In a robot's wrist one small part has to keep a worm wheel on its shaft against up to 830 N along the axis, and carry the magnet ring by which the joint's angle is read. Measured from the wheel's middle plane, the wheel ends at 8 mm, where the shaft steps down to a 15 mm journal; a fixed bearing boss, 32 mm across, begins at 10.5 and ends at 16.5, and the magnet ring, of 36 mm bore, 44 outside and 5 wide, must lie at 11 to 16, round that boss. A fixed sensor stands 0.5 mm off the ring's outside; the room is greased and sealed, and 60 are built a year.

Only 2.5 mm lies between wheel and boss, yet the ring has to sit over the boss, so the part becomes a cup: a 2 mm floor on the shaft and a thin wall that reaches back round the boss. I turn it from 7075-T6, which is strong in thin walls and doesn't disturb the magnet's field.

There is no room for a nut or circlip, so the floor is pressed on with 0.03 mm of interference. That gives about 75 MPa of pressure, and 0.15 × 75 × π × 15 × 2 = 1.06 kN to push it off, against 830 N. But that is for a dry, cool joint. With grease in it the friction can fall to 0.1, and 40 K of warming takes 0.000012 × 15 × 40 = 0.007 mm off the interference, which leaves 57 MPa and 0.1 × 57 × π × 15 × 2 = 0.54 kN: the press fit alone falls 0.29 kN short, and the cup could slip. So the floor has a collar toward the boss, 17 mm across and 0.4 high; it stops the cup within 0.1 mm on the inner ring of the boss's 15 × 28 × 7 bearing, which begins at 10.5 mm and turns with the shaft. Even if that ring's chamfer takes 0.6 mm, they meet on π/4 × (17² − 16.2²) = 21 mm², where 830 N press with 40 MPa; 7075-T6 yields at about 500.

The wall is 33 mm inside, 0.5 mm clear of the boss, and 35.97 outside, so the ring slides on and is glued. A rim 39 mm across stops the ring at 11 mm and stays well inside the sensor. Floor and boss are 0.5 mm apart.

CAD program (build123d, mm):

```python
"""Ring carrier."""

import math
from functools import cache
from build123d import *

def grid(xs, ys):
    return [(x, y) for x in xs for y in ys]


def both(half, middle=0):
    return (middle - half, middle + half)


PRESS = 0.02
SLIP = 0.03
SMALL = dict(name="Small", box="Small", module=1.5, worm=18, face=20, bearing=7901, span=22, half=16.5, tang=4, motor=32, bolt=3, bolts=grid(both(12), both(16)), foot=4, feet=grid(both(18), [-15]))
MEDIUM = SMALL | dict(name="Wrist", module=2, face=16, tang=5)
RING_T, RINGS = 5, {"Turret": (84, 94), "Shoulder": (22, 38), "Elbow": (56, 64), "Wrist": (36, 44)}
READER = (11.5, 18, 6)
RING_LIFT = (READER[2] - RING_T) / 2  # a magnet ring lies so far above its reader's foot, in the reader's middle plane
FOREARM_ROOM = 16.5
FOREARM_LEDGE = 10.5
JACK_D = 15


def outline(*corners):
    """A face through (x, y) corners; a third number rounds that corner."""
    points, ends = [Vector(c[0], c[1]) for c in corners], []
    for k, corner in enumerate(corners):
        here, r = points[k], corner[2] if len(corner) > 2 else 0
        back, on = (points[k - 1] - here).normalized(), (points[(k + 1) % len(points)] - here).normalized()
        half = math.radians(back.get_angle(on)) / 2
        ends.append([here + back * (r / math.tan(half)), here + (back + on).normalized() * (r / math.sin(half) - r), here + on * (r / math.tan(half))] if r else [here])
    return closed(ends)


def closed(runs):
    """A face from points and three-point arcs in turn, joined by straight lines."""
    edges = []
    for before, run in zip([runs[-1], *runs], runs):
        if (Vector(before[-1]) - Vector(run[0])).length > 1e-6:
            edges.append(Edge.make_line(before[-1], run[0]))
        if len(run) == 3:
            edges.append(Edge.make_three_point_arc(*run))
    face = Face(Wire(edges))
    return face if face.normal_at().Z > 0 else -face


def turned(*section):
    """Revolves (diameter, z) corners about Z; a third number chamfers that corner."""
    points, corners = [Vector(c[0] / 2, c[1]) for c in section], []
    for k, corner in enumerate(section):
        near = [points[k] + (p - points[k]).normalized() * corner[2] for p in (points[k - 1], points[(k + 1) % len(points)])] if len(corner) > 2 else [points[k]]
        corners += [(p.X, p.Y) for p in near]
    revolve(Plane.XZ * outline(*corners), Axis.Z)


@cache
def make_ring_carrier():
    """A cup, pressed on the wrist's shaft: it keeps the worm wheel on, and holds the magnet ring round the bearing's boss.

    z = 0 is the wheel's middle plane; the cup lies below it, so the brief's 8 to 16 mm are z = -8 to -16.
    """
    face, seat, end = -MEDIUM["face"] / 2, RINGS["Wrist"][0] - SLIP, RING_LIFT - FOREARM_ROOM
    with BuildPart() as cup:
        turned((JACK_D - PRESS, face), (seat + 3, face), (seat + 3, end + RING_T), (seat, end + RING_T), (seat, end), (33, end), (33, 0.5 - FOREARM_LEDGE),
               (17, 0.5 - FOREARM_LEDGE), (17, 0.1 - FOREARM_LEDGE), (JACK_D - PRESS, 0.1 - FOREARM_LEDGE))  # the collar stops on the bearing's inner ring, should the press fit slip
    return cup.part


result = make_ring_carrier()
```
